High-pressure oil would force a gear pump's balance seal into the gap beside its floating plate. I need a strip that prevents this. Each pump takes two: 8,000 a year.

Datum: midway between two bushes, 22 mm in diameter, at (0, ±16). The strip lies on the low-pressure wall of a groove 2.4 mm deep. That wall follows the bushes round their +x side, crosses between them at x = -5, and runs out along y = ±16.5. The plate's back stands 0.06 mm off the groove's mouth.

Measured from the wall, the nitrile seal has a foot from 0.6 to 1.4 mm, 1.6 high when free, and a taller part beyond. The foot should be squeezed by 15 to 25 per cent and push the strip on the plate. From x = -18.5 outward the rubber fills the space itself.

The bushes have open butt joints, which the rubber mustn't touch. The pressure is 210 bar, in oil up to 80 °C.

The strip must be stiffer than rubber yet bend to the plate, and its curved outline suits moulding. I use PA6, injection moulded.

It has an L section. The flange lies against the plate and is 1.4 mm wide, up to the seal's tall part, so it covers the gap where rubber would creep out. At 1.2 mm thick it leaves 2.46 - 1.2 = 1.26 mm for the 1.6 mm foot, a squeeze of 21 per cent.

The other limb is a wall 0.6 mm thick between rubber and bushes, which covers their butt joints. It is 2.35 mm high in a 2.46 mm space. The 0.11 mm left over keeps the strip from standing on the groove's floor and jamming the plate.

Both legs stop at x = -18.5, where the full rubber section takes over.

CAD program (FreeCAD, mm):

```python
"""Back-up strip. An L section: the flange shuts the gap at the plate, the wall lines the bushes down to the groove's floor, so no rubber lies on their joints."""

import math
import FreeCAD as App
import Part
from FreeCAD import Vector

CENTRES = 32
IDLER = (0, CENTRES / 2)
BUSH_OD = 22
LEG_X = -21
LEG_Y = 16.5
BRIDGE_X = -5
END_L = 2.5
STRIP_W, STRIP_H, STRIP_T, STRIP_WALL = 1.4, 2.35, 1.2, 0.6


def balance_corners(out):
    """Where the balance seal's line meets the idler's bush: at the leg, and at the bridge between the bushes."""
    r, x, y = BUSH_OD / 2 + out, BRIDGE_X + out, LEG_Y + out
    return (-math.sqrt(r**2 - (y - IDLER[1]) ** 2), y), (x, IDLER[1] - math.sqrt(r**2 - x**2))


def balance_area(out, end):
    """The area within the 3-shaped line of the balance seal, moved out from its low-pressure wall and closed across the legs' ends."""
    (leg_x, leg_y), (bridge_x, bridge_y) = balance_corners(out)
    r = BUSH_OD / 2 + out
    end_top, end_bottom = Vector(end, leg_y, 0), Vector(end, -leg_y, 0)
    leg_top, leg_bottom = Vector(leg_x, leg_y, 0), Vector(leg_x, -leg_y, 0)
    bridge_top, bridge_bottom = Vector(bridge_x, bridge_y, 0), Vector(bridge_x, -bridge_y, 0)
    edges = [
        Part.LineSegment(end_top, leg_top).toShape(),
        Part.Arc(leg_top, Vector(r, IDLER[1], 0), bridge_top).toShape(),
        Part.LineSegment(bridge_top, bridge_bottom).toShape(),
        Part.Arc(bridge_bottom, Vector(r, -IDLER[1], 0), leg_bottom).toShape(),
        Part.LineSegment(leg_bottom, end_bottom).toShape(),
        Part.LineSegment(end_bottom, end_top).toShape(),
    ]
    return Part.Face(Part.Wire(edges))


end = LEG_X + END_L
flange = balance_area(STRIP_W, end).extrude(Vector(0, 0, STRIP_T))
wall = balance_area(STRIP_WALL, end).extrude(Vector(0, 0, STRIP_H))
inside = balance_area(0, end).extrude(Vector(0, 0, STRIP_H))

result = flange.fuse(wall).cut(inside).removeSplitter()
Part.show(result)
```
